Body of a servo motor, carrying the stator between two end shields. Datum: front end face and shaft axis; z rearward, y up.

- 142 mm between shields. Their registers are 132.05 h6 (front, 11.6 long) and 129.95 h6 (rear, 6 long). The fitted stator opens the front mouth 0.08 and closes the rear 0.02.
- Steel stator, 132.2 ±0.055 across, z 12 to 108, enters from the front. Hold it against 32 N m up to 120 °C. Its back has a 4.3 notch at x 22, floor at y 59.
- 6 mm tie rods at x, y ±59; 4 mm dowels at (33, −64), 7 deep in both ends.
- Connector box on top, open over x ±31.5, z 96 to 137: M4 screws at x ±39.5, z 95 and 135. Plugs pass at x −26.5 to 22.7, z 127.2 to 136. M4 earth screw at x −22, z 116.
- Rating plate on the −x side: 2.5 mm studs at y 35, z 8.5 and 72.5.
- Within 155 square, light; 3,000 a year.

The tie rods run the whole length, so their room belongs in a constant section: a 140 mm square 6063-T6 extrusion with four 16 mm channels, sawn to 142 mm. The walls are 4 mm where the bore comes nearest the flats.

The bore is 132 mm to z 108, then 130 mm. That step stops the stator and forms the rear register. The stator is 0.2 mm oversize; at 150 °C the bore grows 23×10⁻⁶ × 132 × 130 = 0.39 mm, so even the tightest stack drops in. At 120 °C the loosest fit has gone, so a 4 mm hole at x 22, z 102 takes a pin into the stack's notch. It lies inside the box's opening and needs no seal of its own.

One 57 × 10 mm slot passes all three plugs. The earth screw gets an 18 mm spot face, 0.3 deep, for bare contact. The box's M4 threads are blind, 9.5 mm deep, and stay clear of the bore.

The part in CadQuery (millimetres):

```python
"""Housing."""

from math import radians, tan
import cadquery as cq

SIDE, CORNER_R = 140, 14
HALF = SIDE / 2
HOUSING_Z = 58
JOINT_Z = 200
DOWEL_D = 4
DOWEL_L = 12
DOWEL_AT = (33, -64)
SEAM = 0.4  # the chamfer on the housing's ends
TAP_DRILL = {2.5: 2.05, 3: 2.5, 4: 3.3, 5: 4.2, 6: 5, 12: 10.5}
PITCH = {2.5: 0.45, 3: 0.5, 4: 0.7, 5: 0.8, 6: 1, 12: 1.5}
STACK_Z = 70
STACK_L = 96
STACK_END_Z = STACK_Z + STACK_L
STATOR_PIN = (2.4, 4, 12)  # bore, outside, length: a spring pin keeps the stack from turning when the hot housing eases its grip
STATOR_PIN_X = 22
STATOR_PIN_Z = 160
STATOR_D = 132
REAR_BORE = 130
CHANNEL_D = 16
CHANNEL_PITCH = 114
WINDOW_X, WINDOW_Z, WINDOW_L, WINDOW_W = -1.5, 189.25, 57, 10  # the three plugs of the box go down through it
EARTH_X, EARTH_Z, EARTH_SEAT_D, EARTH_SEAT_DEPTH = -22, 174, 18, 0.3  # a spot face that is left bare
TAG_Y = 35
TAG_Z = 98.5
TAG_PITCH = 64
TAG_RIVET_D = 2.5
BOX_Z = 148
BOX_L = 50
FOOT_PITCH_X = 79
FOOT_PITCH_Z = 40


def slope(angle):
    return tan(radians(angle))


def square(pitch, centre=(0, 0)):
    return [(centre[0] + i * pitch / 2, centre[1] + j * pitch / 2) for i, j in ((1, 1), (-1, 1), (-1, -1), (1, -1))]


FEET = [(i * FOOT_PITCH_X / 2, (BOX_L + j * FOOT_PITCH_Z) / 2) for i, j in square(2)]  # x, and z from the box's front


def blind(d, depth):
    """A drilled hole from z = 0 down, with its point."""
    return [(0, 0), (d / 2, 0), (d / 2, -depth), (0, -depth - d / 2 * slope(20))]


def tapped(size, length):
    """A blind tapped hole from z = 0 down, drilled three pitches deeper than its thread."""
    return [(0, 0), (size / 2, 0), (size / 2, -length), (TAP_DRILL[size] / 2, -length), *blind(TAP_DRILL[size], length + 3 * PITCH[size])[2:]]


def turned(corners):
    """A revolve about Z: corners as (radius, z)."""
    return cq.Workplane("XZ").polyline(corners).close().revolve(360, (0, 0, 0), (0, 1, 0))


def drill(body, plane, points, corners):
    """Cuts a turned hole into the body at each point of the plane."""
    tool = turned(corners).val()
    return body.copyWorkplane(plane).pushPoints(points).cutEach(lambda loc: tool.moved(loc), True)


HOUSING_L = JOINT_Z - HOUSING_Z
HOUSING_BORE = [(STATOR_D / 2 + 0.5, 0), (STATOR_D / 2, 1), (STATOR_D / 2, STACK_END_Z - HOUSING_Z), (REAR_BORE / 2, STACK_END_Z - HOUSING_Z), (REAR_BORE / 2, HOUSING_L - 1), (REAR_BORE / 2 + 0.5, HOUSING_L)]
FOOT_THREAD, TAG_HOLE_DEPTH = 9.5, 7
WINDOW_DEPTH = 14

# side planes face outwards, with z as their first coordinate
box_side = cq.Workplane("ZX", origin=(0, HALF, 0))
tag_side = cq.Workplane("ZY", origin=(-HALF, 0, 0))
front = cq.Workplane("YX")
rear = cq.Workplane("XY", origin=(0, 0, HOUSING_L))

housing = (
    cq.Workplane("XY")
    .box(SIDE, SIDE, HOUSING_L, centered=(True, True, False))
    .edges("|Z")
    .fillet(CORNER_R)
    .faces("|Z")
    .edges()
    .chamfer(SEAM)
    .pushPoints(square(CHANNEL_PITCH))
    .circle(CHANNEL_D / 2)
    .cutThruAll()
    .cut(turned([(0, 0), *HOUSING_BORE, (0, HOUSING_L)]))
)
housing = drill(housing, box_side, [(BOX_Z + z - HOUSING_Z, x) for x, z in FEET], tapped(4, FOOT_THREAD))
housing = (
    housing.copyWorkplane(box_side)
    .pushPoints([(EARTH_Z - HOUSING_Z, EARTH_X)])
    .cboreHole(4, EARTH_SEAT_D, EARTH_SEAT_DEPTH, WINDOW_DEPTH)
    .pushPoints([(STATOR_PIN_Z - HOUSING_Z, STATOR_PIN_X)])
    .hole(STATOR_PIN[1], WINDOW_DEPTH)
    .pushPoints([(WINDOW_Z - HOUSING_Z, WINDOW_X)])
    .slot2D(WINDOW_L, WINDOW_W, 90)
    .cutBlind(-WINDOW_DEPTH)
)
housing = drill(housing, tag_side, [(TAG_Z + end * TAG_PITCH / 2 - HOUSING_Z, TAG_Y) for end in (-1, 1)], blind(TAG_RIVET_D, TAG_HOLE_DEPTH))
housing = drill(housing, front, [DOWEL_AT[::-1]], blind(DOWEL_D - 0.01, DOWEL_L / 2 + 1))
housing = drill(housing, rear, [DOWEL_AT], blind(DOWEL_D - 0.01, DOWEL_L / 2 + 1))

result = housing
```
